- Stops a gauge's pointer at zero.
- Sits in a 1.6 mm hole in an aluminium dial 0.5 mm thick, and must stay upright for good. At least 1 mm is free behind the dial.
- At zero, the pointer's edge lies 0.75 mm from the hole's centre.
- The pointer is 0.3 mm thick. Its underside runs 2.8 mm above the dial's face, and may sit 0.3 mm higher after setting.
- A second hand sweeps across 6.0 mm above the face at its lowest and must pass freely.
- Load: under 0.01 N at rest, and a light knock whenever the line is vented.
- 50,000 a year, visible through the window.

The pointer's edge fixes the diameter: 1.5 mm puts the pin's side 0.75 mm from the hole's centre. Height is a choice between two hands. At 4.7 mm the pin ends 1.3 mm below the upper one. Its rounded nose starts 4.1 mm up, so the pointer, at 3.4 mm at most, always meets the straight side.

A thin dial can't hold a tall pin upright by its hole alone. A collar, 2.6 mm in diameter and 0.6 mm high, therefore rests on the face, and the rear end is staked to a 2.25 mm head behind. The sheet is clamped between them.

Heading from brass wire forms collar and nose in quick blows, with no chips. The brass must be ductile, since it is upset twice: once for the collar, once in the dial.

CAD program (FreeCAD, mm):

```python
"""Stop pin."""

import FreeCAD as App
import Part
from FreeCAD import Vector

DIAL_T = 0.5
STOP_D = 1.5
STOP_NOSE = 0.6
STOP_H = 4.7
STOP_COLLAR = (2.6, 0.6)
STAKE_H = 0.4
STOP_STEPS = [-DIAL_T - STAKE_H, (1.5 * STOP_D, STAKE_H), (STOP_D, DIAL_T), STOP_COLLAR, (STOP_D, STOP_H - STOP_COLLAR[1])]


def stepped(start, *steps):
    """A round piece along z from start; each step is (diameter, length)."""
    pieces = []
    for d, length in steps:
        pieces.append(Part.makeCylinder(d / 2, length, Vector(0, 0, start)))
        start += length
    return pieces[0].multiFuse(pieces[1:]).removeSplitter()


pin = stepped(*STOP_STEPS)
top_edges = [e for e in pin.Edges if abs(e.CenterOfMass.z - STOP_H) < 1e-3]
pin = pin.makeFillet(STOP_NOSE, top_edges)

result = pin
Part.show(result)
```
